- Cuts grass on a robotic mower's disc. Three to a mower, 60,000 a year, not counting spares.
- It hangs loosely on a shoulder screw, 6 mm across with a 1 mm gap under its head, and must swing freely.
- The screw stands 64 mm from the spindle. The tip has to reach 90 mm.
- The hub boss, 18 mm across on the spindle, must stay clear when a stone knocks the blade right round.
- 3,100 rpm; the spindle can run either way.
- Wet grass, sap, now and then a stone. The owner replaces it, so it should be cheap.

Cheap, sharp and rustproof points to martensitic stainless steel: 420 strip, pierced and blanked in one stroke, hardened to 52 HRC and ground.

From hole to tip is 26 mm, which brings the tip to 90 mm. Knocked right round, it still passes 38 mm from the spindle, well outside the boss. Behind the hole 9 mm remain, for a length of 35 mm.

At 0.6 mm thick the blade weighs 2.6 g and pulls with 0.0026 × 0.073 × 325² = 20 N. Across the hole that is about 3 N/mm², so strength doesn't ask for more. The thin strip also leaves 0.4 mm free under the screw's head, and the 6.2 mm hole 0.2 mm across the shoulder.

Both long edges are ground to 25°. When one is dull, the spindle runs the other way and uses the second.

The part in build123d (millimetres):

```python
"""Blade. It hangs on the hole at the origin and cuts with both long edges."""

import math
from build123d import *

SIDES = (-1, 1)  # left, right
BLADE_L, BLADE_W, BLADE_T, BLADE_PIVOT, BLADE_HOLE = 35, 18, 0.6, 9, 6.2
BLADE_BEVEL, BLADE_CORNER = 25, 1

with BuildPart() as blade:
    with BuildSketch():
        with Locations((BLADE_L / 2 - BLADE_PIVOT, 0)):
            RectangleRounded(BLADE_L, BLADE_W, BLADE_CORNER)
        Circle(BLADE_HOLE / 2, mode=Mode.SUBTRACT)
    extrude(amount=BLADE_T)
    for s in SIDES:
        split(bisect_by=Plane((0, s * BLADE_W / 2, 0.02), z_dir=(0, s * math.sin(math.radians(BLADE_BEVEL)), math.cos(math.radians(BLADE_BEVEL)))), keep=Keep.BOTTOM)

result = blade.part
```
